- Keeps rain out of a mower's electrics round a service hatch that lies flush in a gently sloping roof.
- It is glued to a flat ledge. The ledge's opening is 448 × 240 mm with 10 mm corner radii, and must stay fully free, since a battery is lifted through it.
- The ledge is 11 mm wide at the sides, 14 mm in front and 13 mm behind.
- The hatch, a 2 mm steel plate of 466 × 263 mm, closes with its underside 2.9 mm above the ledge. It is drawn down by one hand-turned latch at the rear, so the closing force must be low.
- It is opened often, and sees sun-warmed steel, frost and dust.
- 40 a year, plus spares.

With one latch and a thin plate, the seal has to be soft: a hard one would hold the hatch open at the hinge corners. Foam closes under little force and evens out small waves in the welded ledge. It must be closed-cell, such as EPDM: rain that runs in round the flush hatch stands on the ledge against the ring's rear, and open cells would soak it through.

I cut it as one closed ring, so there is no joint to open in a corner. The laser cuts it from flat sheet, and a changed hatch costs no tool.

The inside follows the opening exactly, 448 × 240 mm with 10 mm corners, so nothing hangs in the battery's way. The ring is 5 mm wide. That fits the narrowest part of the ledge with 6 mm to spare, and keeps the foam under the plate, 4 mm inside the hatch's side edges.

The sheet is 4 mm thick. Shut, it is squeezed to 2.9 mm, or by 27.5 %. This leaves about 1 mm for unevenness before a gap opens.

CAD program (CadQuery, mm):

```python
"""Hatch seal. Origin in the middle of the hatch's width, 82 in front of the opening; y runs down the slope to the rear, and the glued face is at z = 0."""

import cadquery as cq

OPENING_X, OPENING_U, OPENING_R = 224, (82, 322), 10
SEAL_W = 5
SEAL_T = 4

seal = (
    cq.Workplane("XY", origin=(0, sum(OPENING_U) / 2, 0))
    .rect(2 * (OPENING_X + SEAL_W), OPENING_U[1] - OPENING_U[0] + 2 * SEAL_W)
    .extrude(SEAL_T)
    .edges("|Z")
    .fillet(OPENING_R + SEAL_W)
)
opening = (
    cq.Workplane("XY", origin=(0, sum(OPENING_U) / 2, 0))
    .rect(2 * OPENING_X, OPENING_U[1] - OPENING_U[0])
    .extrude(SEAL_T)
    .edges("|Z")
    .fillet(OPENING_R)
)

result = seal.cut(opening)
```
